- Goes on the front end of a wooden saw handle that is also turned to tighten the blade. It keeps the wood from splitting and slides against the steel frame as the handle turns.
- Datum: the end face of the handle's tenon.
- Tenon: 19.08 mm across, with a 1 mm chamfer. The handle's 21.5 mm shoulder is 13.5 mm behind the datum. A ring groove 0.7 mm deep is centred 8 mm behind it.
- A steel nut 10 mm across is flush with the datum, and an M6 screw runs through its centre.
- Ahead lies the frame's eye: a 6.4 mm hole in a flat plate 13.7 mm wide.
- The nut presses this part against the plate with up to 2.5 kN.
- It must not come loose from the wood. 100,000 are needed a year, for damp hands.

A closed cup does both jobs: its wall hoops the tenon and its floor is the thrust washer. A plain ring would leave the nut and the wood's end grain rubbing on the frame.

I draw it from 0.5 mm DC01 strip and nickel plate it. The blank is about 38 mm for a 19.5 mm mean diameter, a ratio of 1.95, so it takes two draws. The outer corner radius of 1.5 mm leaves 1 mm inside, twice the thickness, and clears the tenon's chamfer.

Outside it is 20 mm across and 14 mm long, so it just reaches the handle's shoulder. The bore is 19 mm, 0.08 mm under the tenon, for a tight push.

The floor's 6.5 mm hole clears the screw. The nut presses on about 47 mm² round it, so 2.5 kN gives 54 MPa. After fitting, two opposite dimples, 0.7 mm deep, are pressed into the tenon's groove to lock it on.

The part in FreeCAD (millimetres):

```python
"""Ferrule. Z runs from its outer end face towards the handle; the tenon's end face, the brief's datum, is at Z = FERRULE_T."""

import FreeCAD as App
import Part
from FreeCAD import Vector

FERRULE_D, FERRULE_L, FERRULE_R = 20, 14, 1.5
FERRULE_T, FERRULE_HOLE = 0.5, 6.5
DIMPLE_Z = 8.5
DIMPLE_R = 1.5
DIMPLE_DEPTH = 0.7
DIMPLES = 2
DIMPLE_X = FERRULE_D / 2 - DIMPLE_DEPTH + DIMPLE_R

Z_AXIS = Vector(0, 0, 1)


def cup(inset, top):
    """The ferrule's outside as a solid, or, inset by its wall, the room in it."""
    body = Part.makeCylinder(FERRULE_D / 2 - inset, top - inset, Vector(0, 0, inset))
    # Seam on the Y axis, clear of the dimples
    body = body.rotated(Vector(0, 0, 0), Z_AXIS, 90)
    bottom = [e for e in body.Edges if e.BoundBox.ZMax < top / 2]
    return body.makeFillet(FERRULE_R - inset, bottom)


def dimple_balls(radius):
    """Balls of the given radius at the dimples' centres."""
    ball = Part.makeSphere(radius, Vector(DIMPLE_X, 0, DIMPLE_Z))
    return [
        ball.rotated(Vector(0, 0, 0), Z_AXIS, i * 360 / DIMPLES)
        for i in range(DIMPLES)
    ]


dimpled = True

ferrule = cup(0, FERRULE_L).cut(cup(FERRULE_T, FERRULE_L))
ferrule = ferrule.cut(Part.makeCylinder(FERRULE_HOLE / 2, FERRULE_L))
if dimpled:
    ferrule = ferrule.fuse(dimple_balls(DIMPLE_R + FERRULE_T))
    ferrule = ferrule.cut(dimple_balls(DIMPLE_R))
    ferrule = ferrule.common(cup(0, FERRULE_L))

result = ferrule
Part.show(result)
```
